- Covers an indoor control cabinet and keeps dust and fingers out; service staff take it off by hand.
- Datum: the cabinet's vertical centre line. The walls form a hexagon: three long ones with outer faces at 288.7 mm and three short ones at 317.5 mm, in turn, 60° apart.
- The lid rests on flat lips at the top of the long walls. Each lip has an M4 nut at 274.7 mm from the centre, on the wall's middle line.
- A control panel on the front short wall begins 31 mm below the lips' top.
- It needs a 5 mm hole for an earth stud, 110 mm left of centre and 215 mm towards the front.
- Sixty a year.

The lid is a shallow tray: a flat sheet with a skirt folded down on all six sides. The skirt stiffens a sheet more than 600 mm across and overlaps the walls, so dust has no straight way in along the sides.

It is cut by laser and folded from 2 mm DC01, which bends cleanly to an inner radius of one thickness. The skirt stands 0.5 mm off the walls, enough for folding error while the lid still finds its place. With the sheet it is 16 mm high, so its edge ends 17 mm above the control panel. The flanges meet edge to edge at the corners, but the bends above them stop short. Left open, this would leave a hole at each of the six corners, with a clear way for dust about 3 mm wide and 2 mm high over the wall's top edge. So each corner is TIG welded from outside, down to the skirt's edge, and ground flush before the lid is coated.

Three screws hold it, one to each lip. Their holes are 5.5 mm for M4, which takes up the difference between two folded parts. The earth stud's hole lies where the brief puts it, and the sheet around it is masked when the lid is powder coated.

CAD program (CadQuery, mm):

```python
"""Cabinet lid. Lies on its back, as it is folded."""

from math import cos, radians, sin, sqrt
import cadquery as cq

POCKETS = (90, 210, 330)  # bearings of the cabinet's long walls
BAYS = (270, 30, 150)  # bearings of the cabinet's short walls
CAB_SHORT = 300
CAB_LONG = 400
SHEET_T = 2
LID_SKIRT, LID_PLAY = 16, 0.5
LIP_W = 22
M5_CLEAR = 5.5
LID_EARTH_AT = (-110, -215)
EARTH_STUD = (5, 12)
CAB_NEAR, CAB_FAR = (2 * CAB_SHORT + CAB_LONG) / sqrt(12), (CAB_SHORT + 2 * CAB_LONG) / sqrt(12)


def polar(angle, r=1.0):
    """The point r out along a bearing."""
    return r * cos(radians(angle)), r * sin(radians(angle))


def crossing(a, b):
    """Where two lines meet; a line is (bearing of its normal, distance from the centre)."""
    (mx, my), (nx, ny) = polar(a[0]), polar(b[0])
    det = mx * ny - my * nx
    return (a[1] * ny - b[1] * my) / det, (b[1] * mx - a[1] * nx) / det


def bounded(*lines):
    return [crossing(a, b) for a, b in zip(lines, lines[1:] + lines[:1])]


def hexagon(near, far):
    """Corners of the cabinet's outline, anticlockwise from the front wall's right end."""
    return bounded(*[(a % 360, far if a % 360 in BAYS else near) for a in range(270, 630, 60)])


def block(grow, z, radius):
    """The cabinet's outline, grown on all sides, as a block that stands at z with its lower edges rounded."""
    return (
        cq.Workplane("XY")
        .workplane(offset=z)
        .polyline(hexagon(CAB_NEAR + grow, CAB_FAR + grow))
        .close()
        .extrude(LID_SKIRT)
        .faces("<Z")
        .edges()
        .fillet(radius)
    )


LID_SCREWS = [polar(a, CAB_NEAR - LIP_W + 8) for a in POCKETS]

# Sheet and skirt, folded in one; the six corners are welded shut and ground flush
piece = block(LID_PLAY + SHEET_T, 0, 2 * SHEET_T).cut(block(LID_PLAY, SHEET_T, SHEET_T))

screw_holes = cq.Workplane("XY").pushPoints(LID_SCREWS).circle(M5_CLEAR / 2).extrude(2 * SHEET_T, both=True)
earth_hole = (
    cq.Workplane("XY")
    .center(-LID_EARTH_AT[0], LID_EARTH_AT[1])
    .circle(EARTH_STUD[0] / 2)
    .extrude(2 * SHEET_T, both=True)
)

result = piece.cut(screw_holes).cut(earth_hole)
```
